This is the outer housing of an engine's pull starter. It carries the rope reel and lets in the cooling air. Heights run outward from its mounting face.

- Mounts on a flat seat, 176 mm across, with three M6 threads equally spaced on a 160 mm circle. Bolt flanges are 14.2 mm across, tightened from outside. At least four rope directions.
- Clears a turning reel of 130 mm diameter, its rim 15 to 28 mm high.
- Carries the reel's post on a welded steel disc, 80 mm across, whose outer face lies at 34 mm. The rope pulls the post sideways with 200 N, 10.5 mm from the disc.
- Holds a rope guide in an 8.4 mm hole at 21.5 mm height, facing the rope, which leaves the reel at 55 to 59 mm radius.
- Air openings of 45 cm² or more; none passes an 8 mm rod.
- Outdoor use; 200,000 a year.

The case is a cup drawn from 1 mm DC01, pierced after drawing, and powder coated once the post's disc is welded in.

The wall leans out by 0.5 mm per millimetre of height, from 66.5 mm radius at the floor to 83.5 mm at the flange. That opens it for the draw and leaves about 4.5 mm beside the reel. It also carries the wall across the 80 mm bolt radius, so each bolt needs a recess. Six recesses on three threads give six rope directions.

Thirty slots in the wall and 24 in the face, 5 mm wide, open about 55 cm². The face slots start outside the 80 mm disc.

A blister breaks out of the cone to give the rope guide a flat pad, 60 mm ahead of the axis and 55 mm to the side. The pad leans 3 degrees so that it draws, and the flange widens round it.

The part in FreeCAD (millimetres):

```python
"""Starter case.

z starts at the outside of the floor and runs towards the mounting face, at z = 35: a height in the brief is 35 - z.
"""

from math import cos, hypot, radians, sin, tan
import FreeCAD as App
import Part
from FreeCAD import Vector

BOLT_CIRCLE_R = 80
BOLT_HOLE_D = 7
BOLT_ANGLES = (30, 150, 270)
CASE_T, CASE_H, CASE_FLANGE_R = 1, 35, 87.5  # thickness and flange
CASE_FLOOR_R, CASE_SLOPE = 66.5, 0.5  # the wall's foot, and its run for each mm of height
RECESSES, RECESS_R, RECESS_FLARE = 6, 9.6, 20  # room for the bolt heads
FACE_SLOTS, FACE_SLOT_R, FACE_SLOT_START, FACE_SLOT_LEAN, FACE_SLOT_L, FACE_SLOT_W = 24, 45, 9, 30, 15, 5
WALL_SLOT_ROWS, WALL_SLOT_OFF, WALL_SLOT_ARC, WALL_SLOT_W = (12, 20, 28), 10.4, 13.5, 5
SLOTTED_SECTORS = (60, 120, 180, 240, 300)  # the sixth holds the rope eyelet
ROPE_ANGLE, MID_Z = 56, 13.5  # heading of the rope as it leaves the drum, and height of its channel
EYE_AHEAD, EYE_ASIDE, EYE_DRAFT, EYE_HOLE_D = 60, 55, 3, 8.4  # the eyelet's pad faces along the rope; its hole has room for the coat
BLISTER_Z, BLISTER = 4, [(25, -59), (EYE_AHEAD, -69.5, 6), (EYE_AHEAD, -25), (25, -25)]  # x along the rope
BLISTER_EAR_AT, BLISTER_EAR_R = (54, -61.5), 13  # the flange widens round it


def radial(r, angle, z=0):
    return Vector(r * cos(radians(angle)), r * sin(radians(angle)), z)


def turned(body, angle):
    return body.rotated(Vector(0, 0, 0), Vector(0, 0, 1), angle)


def outline(corners, grow=0, z=0):
    """A polygon with its corners rounded, grown all round (counterclockwise, from a sharp corner)."""
    curves = []
    for i, (x, y, *radius) in enumerate(corners):
        before, after = corners[i - 1], corners[(i + 1) % len(corners)]
        n1 = Vector(y - before[1], before[0] - x, 0).normalize()
        n2 = Vector(after[1] - y, x - after[0], 0).normalize()
        mitre = (n1 + n2) * (1 / (1 + n1.dot(n2)))
        if radius:
            centre, r = Vector(x, y, z) - mitre * radius[0], radius[0] + grow
            start, middle, end = [centre + n * r for n in (n1, (n1 + n2).normalize(), n2)]
            curves += [Part.LineSegment(last, start), Part.Arc(start, middle, end)]
            last = end
        else:
            p = Vector(x, y, z) + mitre * grow
            if i:
                curves.append(Part.LineSegment(last, p))
            else:
                first = p
            last = p
    curves.append(Part.LineSegment(last, first))
    return Part.Wire([curve.toShape() for curve in curves])


def slot(a, b, width, way):
    """A punch with round ends about a and b, as long as way."""
    end = (b - a).normalize() * (width / 2)
    side = way.cross(end).normalize() * (width / 2)
    curves = [
        Part.LineSegment(a - side, b - side),
        Part.Arc(b - side, b + end, b + side),
        Part.LineSegment(b + side, a + side),
        Part.Arc(a + side, a - end, a - side),
    ]
    return Part.Face(Part.Wire([curve.toShape() for curve in curves])).extrude(way)


def crease(shape, *bodies):
    """Picks the edges where the surfaces of two bodies meet, below the open top."""
    surfaces = [Part.Compound(body.Faces) for body in bodies]

    def picks(edge):
        if edge.Degenerated:
            return False
        middle = edge.valueAt(edge.getParameterByLength(edge.Length / 2))
        if middle.z > CASE_H + 1:
            return False
        point = Part.Vertex(middle)
        return all(surface.distToShape(point)[0] < 0.005 for surface in surfaces)

    return [edge for edge in shape.Edges if picks(edge)]


def case_r(z):
    return CASE_FLOOR_R + (z - CASE_T) * CASE_SLOPE


def eye_plane():
    """On the inner face of the eyelet's pad, z along the rope and x level."""
    centre = radial(EYE_AHEAD, ROPE_ANGLE, MID_Z) + radial(EYE_ASIDE, ROPE_ANGLE - 90)
    level, along = radial(1, ROPE_ANGLE + 90), radial(1, ROPE_ANGLE, -tan(radians(EYE_DRAFT)))
    return App.Placement(centre, App.Rotation(level, along.cross(level), along, "ZXY"))


def wall_slots():
    """Both centres of each wall slot, the way of its punch (along x or y where the wall faces them, else square to it), and the punch's width."""
    slots = []
    for angle in [sector + side * WALL_SLOT_OFF for sector in SLOTTED_SECTORS for side in (-1, 1)]:
        axis = 90 * round(angle / 90)
        level = abs(angle - axis) < 20
        way = radial(1, axis) if level else radial(1, angle, -CASE_SLOPE).normalize()
        width = WALL_SLOT_W / hypot(1, CASE_SLOPE) if level else WALL_SLOT_W
        slots += [(*[radial(case_r(z), angle + end * WALL_SLOT_ARC / 2, z) for end in (-1, 1)], way, width) for z in WALL_SLOT_ROWS]
    return slots


def case_form(skin):
    """All that lies above the drawn cup's inner face (skin 0) or its outer face (skin = thickness)."""
    top = CASE_H + 2

    # the recesses widen downwards from the flange
    nose, half = BOLT_CIRCLE_R - RECESS_R / sin(radians(RECESS_FLARE)), 50 * tan(radians(RECESS_FLARE))
    corners = [(nose + 50, -half), (nose + 50, half), (nose, 0, RECESS_R)]
    recess = Part.makeLoft(
        [outline(corners, (CASE_H - z) * tan(radians(1.5)) - skin, z) for z in (-1, top + 2)], True, True
    )
    recesses = Part.Compound([turned(recess, BOLT_ANGLES[0] + k * 360 / RECESSES) for k in range(RECESSES)])

    # the blister narrows downwards
    blister = Part.makeLoft(
        [
            outline(BLISTER, skin + (z - MID_Z) * tan(radians(EYE_DRAFT)), z)
            for z in (BLISTER_Z - skin, top + skin)
        ],
        True,
        True,
    )
    bottom = min(blister.Faces, key=lambda f: f.CenterOfMass.z)
    rim = [e for e in bottom.Edges if e.CenterOfMass.x > 30 and e.CenterOfMass.y < -30]
    blister = turned(blister.makeFillet(3 + skin, rim), ROPE_ANGLE)

    # the profile reaches the axis once grown
    profile = [(skin, CASE_T), (CASE_FLOOR_R, CASE_T, 4), (case_r(top), top), (skin, top)]
    section = Part.Face(outline(profile, skin)).rotated(Vector(0, 0, 0), Vector(1, 0, 0), 90)
    form = turned(section.revolve(Vector(0, 0, 0), Vector(0, 0, 1), 360), 180)

    recessed = form.cut(recesses)
    form = recessed.makeFillet(3.5 + skin, crease(recessed, form, recesses))

    blistered = form.fuse(blister).removeSplitter()
    form = blistered.makeFillet(2.4 - skin, crease(blistered, form, blister))

    flange = Part.makeCylinder(CASE_FLANGE_R + 20, 10 + skin, Vector(0, 0, CASE_H - skin))
    flanged = form.fuse(flange)
    return flanged.makeFillet(2.4 - skin, crease(flanged, form, flange))


inner, outer = case_form(0), case_form(CASE_T)

punches = []
for a, b, way, width in wall_slots():
    across = way.cross(Vector(0, 0, 1)).normalize()
    middle = (a + b) * 0.5 - way * 8
    reach = across * ((b - a).dot(across) / 2)
    punches.append(slot(middle - reach, middle + reach, width, way * 16))
eye_hole = Part.makeCylinder(EYE_HOLE_D / 2, 4 * CASE_T, Vector(0, 0, -2 * CASE_T))
eye_hole.Placement = eye_plane()
punches.append(eye_hole)

base = Part.makeCylinder(CASE_FLANGE_R, CASE_H + 2, Vector(0, 0, -1))
# the ear's seam faces inwards, so that only the two corners are left upright
ear = turned(Part.makeCylinder(BLISTER_EAR_R, CASE_H + 2), 180).translated(Vector(*BLISTER_EAR_AT, -1))
plan = base.fuse(turned(ear, ROPE_ANGLE)).removeSplitter()
plan = plan.makeFillet(25, [e for e in plan.Edges if e.BoundBox.ZLength > CASE_H])

bolt_holes = [
    Part.makeCylinder(BOLT_HOLE_D / 2, CASE_H + 4, radial(BOLT_CIRCLE_R, BOLT_ANGLES[0] + k * 360 / RECESSES, -2))
    for k in range(RECESSES)
]

# the slanting slots
face_slots = []
for k in range(FACE_SLOTS):
    angle = FACE_SLOT_START + k * 360 / FACE_SLOTS
    start = radial(FACE_SLOT_R, angle, -2)
    end = start + radial(FACE_SLOT_L, angle + FACE_SLOT_LEAN)
    face_slots.append(slot(start, end, FACE_SLOT_W, Vector(0, 0, CASE_H + 4)))

case = plan.cut(bolt_holes).cut(face_slots).common(outer).cut(inner).cut(punches).removeSplitter()

result = case
Part.show(result)
```
